Design the cross-piece that passes a robot knee's torque, 160 N m at its peak, from one of two upright cheeks into the shin's side plates. The outer cheek is driven; the inner one only carries an axle that turns in a bearing. Take the knee axis as datum, with y to the rear. The cheeks stand on the part's upper face, 78 mm below the axis; they are 10 mm thick, centred 32.5 mm to either side, reach from y = -29 to 29, and have M5 threads at y = -19, 0 and 19. The side plates' inner faces are 78 mm to either side. Each takes two 6 mm fitted screws with M5 threads, 12 mm shoulders and 5.3 mm of grip, at y = -41 and -20, 84 mm below the axis. A front web lies against y = -48, with two M4 screws 36 mm apart at that height. When the knee bends by 130°, the thigh's plates and rear cover sweep past beyond 62 mm to either side, behind y = 3, and nothing may reach behind y = 40. A 6 mm cable passes down the middle. Yearly need: 20.

Torque enters through the driven cheek's three screws and leaves through four, so the part is a solid plate, 12 mm thick, milled from 7075-T6.

The driven cheek brings all the torque. It tips about its edge and pulls its furthest screw with 160,000 × 48 / (48² + 29² + 10²) = 2.4 kN, which an M5 holds. The heads are sunk 5.2 mm from below.

At the ends, four fitted screws carry the torque as couples 21 mm apart. The end nearer the driven cheek takes the greater share; if it took all, its two screws would bear 160 / 0.021 = 7.6 kN each. Clearance holes would let the knee slip, so these are reamed to 6 mm for 7.2 mm, then tapped M5. The shoulders reach 6.7 mm in, so the pressure is at most 7,600 / (6 × 6.7) = 189 MPa, well below the yield strength of 7075-T6.

The plate is 156 mm wide only as far back as y = -14. Behind that it narrows to 100 mm and then 84 mm, still under the cheeks, so that the thigh's plates and cover pass outside. A window of 40 × 46 mm lets the cable through and saves weight.

The part in build123d (millimetres):

```python
"""Knee web."""

from collections import namedtuple
from build123d import *

Thread = namedtuple("Thread", "pitch clear head key sink")
M = {2: Thread(0.4, 2.4, 3.8, 1.5, 4.4), 2.5: Thread(0.45, 2.9, 4.5, 2, 5.2), 3: Thread(0.5, 3.4, 5.5, 2.5, 6.2), 4: Thread(0.7, 4.5, 7, 3, 7.8),
     5: Thread(0.8, 5.5, 8.5, 4, 9.5), 6: Thread(1, 6.6, 10, 5, 11), 8: Thread(1.25, 9, 13, 6, 14)}
Shouldered = namedtuple("Shouldered", "shoulder thread relief head")
FITTED_D = 6
FITTED = Shouldered(12, 9.5, 2, 4.5)
FITTED_SINK = 4.7
PLATE = 10
PLATE_X = 78  # inner faces of the side plates
CROSS_X = 37.5
WEB_T = 8
WEB_FRONT = -52
WEB_REAR = 44
SHIN_WEBS = [("Middle web", WEB_FRONT, -78, 97), ("Short web", WEB_REAR, -143, 36)]
KNEE_WEB_Z, KNEE_WEB_T, KNEE_WEB_SCREWS, CHEEK_SCREWS = -78, 12, (-41, -20), (-19, 0, 19)
UP = (0, 0, 1)
DOWN = (0, 0, -1)
OUT = (1, 0, 0)
BACKWARD = (0, 1, 0)
FORWARD = (0, -1, 0)
BENEATH = (Align.CENTER, Align.CENTER, Align.MAX)


def frame(origin, z=UP, x=None):
    """A place on a face: z points out of it. Unless given, x is the model's x, or y on a face that looks along x."""
    return Location(Plane(origin, x_dir=x or (BACKWARD if z[0] else OUT), z_dir=z))


def outline(corners, radius=0):
    """A polygon of corners (x, y) or (x, y, radius)."""
    with BuildSketch(mode=Mode.PRIVATE) as sketch:
        points = [c[:2] for c in corners]
        area = sum(a[0] * b[1] - a[1] * b[0] for a, b in zip(points, points[1:] + points[:1]))
        Polygon(*points[::1 if area > 0 else -1], align=None)
        for c in corners:
            if r := c[2] if len(c) > 2 else radius:
                fillet(sketch.vertices().sort_by_distance((c[0], c[1], 0))[0], r)
    return sketch.face()


def both_halves(half):
    """Corners of a symmetric outline, from those of its +x half."""
    half = [c for c in half if c[0]]
    return half + [(-c[0], *c[1:]) for c in half[::-1]]


def oblong(x0, x1, y0, y1, radius=0):
    return outline([(x0, y0), (x1, y0), (x1, y1), (x0, y1)], radius)


def prism(face, axis, start, end):
    """A face drawn in (y, z), (x, z) or (x, y), run along axis "x", "y" or "z"."""
    plane, way = {"x": (Plane.YZ, Vector(OUT)), "y": (Plane.XZ, Vector(BACKWARD)), "z": (Plane.XY, Vector(UP))}[axis]
    return Solid.extrude(Pos(way * start) * (plane * face), way * (end - start))


def pad(face, axis, start, end):
    add(prism(face, axis, start, end))


def pocket(face, axis, start, end):
    add(prism(face, axis, start, end), mode=Mode.SUBTRACT)


def holes(at, points, d, depth, mode=Mode.SUBTRACT):
    with Locations(*[at * Pos(*p) for p in points]):
        Cylinder(d / 2, depth, align=BENEATH, mode=mode)


def tapped(at, points, m, depth, through=False):
    """Threads at their major diameter; a blind one is drilled three pitches deeper."""
    holes(at, points, m, depth)
    if not through:
        holes(at, points, m - M[m].pitch, depth + 3 * M[m].pitch)


def cleared(at, points, m, depth, sink=0):
    holes(at, points, M[m].clear, depth)
    if sink:
        holes(at, points, M[m].sink, sink)


def fitted(at, points, grip):
    """Takes fitted screws that come through grip of plate: reamed for the shoulder, which doesn't bottom, then tapped."""
    depth = FITTED.shoulder - grip + 0.5
    holes(at, points, FITTED_D, depth)
    holes(at, points, FITTED_D - 0.2, depth + 0.6)
    tapped(at, points, 5, depth + FITTED.thread + 1)


KNEE_WEB_POINTS = [(y, KNEE_WEB_Z - KNEE_WEB_T / 2) for y in KNEE_WEB_SCREWS]
WEB_TIES = [(x, KNEE_WEB_Z - KNEE_WEB_T / 2 - SHIN_WEBS[0][2]) for x in (-18, 18)]
CHEEK_POINTS = [(x * (CROSS_X - PLATE / 2), y) for x in (-1, 1) for y in CHEEK_SCREWS]

front, bottom = WEB_FRONT + WEB_T / 2, KNEE_WEB_Z - KNEE_WEB_T
with BuildPart() as plate:
    pad(outline(both_halves([(PLATE_X, front, 0), (PLATE_X, -14, 0), (50, -14, 6), (42, 29, 6)])), "z", bottom, KNEE_WEB_Z)
    pocket(oblong(-20, 20, -28, 18, 9), "z", bottom, KNEE_WEB_Z)
    cleared(frame((0, 0, bottom), DOWN), CHEEK_POINTS, 5, KNEE_WEB_T, 5.2)
    tapped(frame((0, front, SHIN_WEBS[0][2]), FORWARD), WEB_TIES, 4, 9.5)
    for way in (-1, 1):
        fitted(frame((way * PLATE_X, 0, 0), (way, 0, 0)), [(y, way * z) for y, z in KNEE_WEB_POINTS], PLATE - FITTED_SINK)

result = plate.part
```
